A folding side table stands on two frames that cross on a 6 mm steel rod. This is the left leg of the frame whose feet are at the front. Distances run along the leg from the rod's axis.

- Floor: 360 mm down, at 52° to the leg.
- Hinge: 355 mm up, on a shoulder screw, 8 x 16 mm, its 13 x 5.5 mm head sunk in the inner face. A 3.5 mm spacer sits outside the leg; total end play 1 mm.
- A flat table leaf rests on the leg's top, 18 mm from the hinge axis, and may slide over it as it tips.
- Cross rail on the front edge: 48 mm wide, centred 267 mm down. Its 18.2 mm slot has its floor 16 mm from the leg's centre line. Two 2 mm nails, 28 mm apart.
- A 12 mm locking bolt enters the outer face by 9.6 mm, 255 mm up and 1.3 mm towards the front edge.
- Proof load: 101 N down and 197 N forward at the hinge, 148 N up at the foot.
- Indoors; owners sand out scratches themselves.
- 1,500 a year.

The leaf may slide over the top as it tips, so the top is a half round of 18 mm radius about the hinge. That makes the leg 36 mm deep. The rail's slot sets the thickness at 18 mm, with 0.2 mm for glue.

Oiled sheesham can be sanded at home and is strong enough: the foot's 148 N at 222 mm gives 32.9 Nm, about 8.5 MPa at the rod hole. I cut it from planed strip with straight grain, mitre the foot and rout the rest.

The 16 mm shoulder less spacer and play leaves 11.5 mm of wood, so the head's bore is 6.5 mm deep. The pivot holes are 6.3 and 8.3 mm, 0.3 mm over their pins. A notch 2 mm deep seats the rail, with 1.4 mm pilots so that the nails don't split the edge. The bolt gets a blind hole, 13 mm across and 11 mm deep, which leaves 7 mm of wood behind it. Long edges are eased by 2 mm.

The part in CadQuery (millimetres):

```python
"""Outer leg left."""

from math import cos, radians, sin, tan
import cadquery as cq

WIDTH, THICK, EASE = 36, 18, 2
ANGLE = 52                          # of the open legs to the floor
LOWER, UPPER = 360, 355             # along a leg: foot to rod, rod to hinge
SEAM = 0.1
STRETCHER_W = 48
STRETCHER_AT = 267                  # down the leg from the rod
HOUSING, NOTCH, FIT = 3, 2, 0.2     # depth in the stretcher, depth in the leg, play for the glue
FIXING_PITCH = 28
NAIL_PILOT = 1.4
NAIL_PILOT_DEPTH = 15
PIVOT_HOLE = 6.3
SHOULDER_L = 16
HINGE_HOLE, HINGE_BORE = 8.3, 14
SPACER_T = 3.5
SPACER_PLAY, HEAD_PLAY = 0.4, 0.6                   # beside the spacer, and more under the head, which runs clear
BOLT_AT = 100                                       # from the hinge to the locking bolt
KEEP_D = 13
KEEP_DEPTH = 11
COS = cos(radians(ANGLE))
HINGE_Y = UPPER * COS
HINGE_BORE_DEPTH = THICK + SPACER_T + SPACER_PLAY + HEAD_PLAY - SHOULDER_L
SEAM_X = HINGE_Y + SEAM / 2                         # from the hinge to the near edge of the leaf that turns on it
FIXING_XS = [-STRETCHER_AT - FIXING_PITCH / 2, -STRETCHER_AT + FIXING_PITCH / 2]
AJAR = (HOUSING + NOTCH) / (STRETCHER_AT - STRETCHER_W / 2 + EASE)  # radians between the frames when the stretchers stop them
FRONT_LEAN = AJAR * (UPPER / SEAM_X - 1)                            # radians between this leg and that leaf, folded down onto the other frame's legs
LEAF_KEEP = (UPPER - BOLT_AT * cos(FRONT_LEAN), BOLT_AT * sin(FRONT_LEAN))  # on the outer leg


def leg_blank(pilot, pilot_depth):
    """Along x from the rod hole; the stretcher lies in the +y edge."""
    half = WIDTH / 2
    toe = half / tan(radians(ANGLE))
    leg = (
        cq.Workplane("XY")
        .moveTo(UPPER, half)
        .lineTo(-LOWER - toe, half)
        .lineTo(-LOWER + toe, -half)
        .lineTo(UPPER, -half)
        .threePointArc((UPPER + half, 0), (UPPER, half))
        .close()
        .extrude(THICK / 2, both=True)
        .faces("|Z").edges("not <X").fillet(EASE)   # all but the foot
        .faces(">Z").workplane(origin=(0, 0, 0)).hole(PIVOT_HOLE)
    )
    notch = (
        cq.Workplane("XY", origin=(-STRETCHER_AT, half - NOTCH, 0))
        .box(STRETCHER_W + FIT, NOTCH, THICK, centered=(True, False, True))
    )
    pilots = (
        cq.Workplane("XZ", origin=(0, half - NOTCH, 0))
        .pushPoints([(x, 0) for x in FIXING_XS])
        .circle(pilot / 2)
        .extrude(pilot_depth)
    )
    return leg.cut(notch).cut(pilots)


result = (
    leg_blank(NAIL_PILOT, NAIL_PILOT_DEPTH)
    .faces(">Z").workplane(origin=(UPPER, 0, 0))
    .cboreHole(HINGE_HOLE, HINGE_BORE, HINGE_BORE_DEPTH)
    .faces("<Z").workplane(origin=(*LEAF_KEEP, 0))
    .hole(KEEP_D, KEEP_DEPTH)
)
```
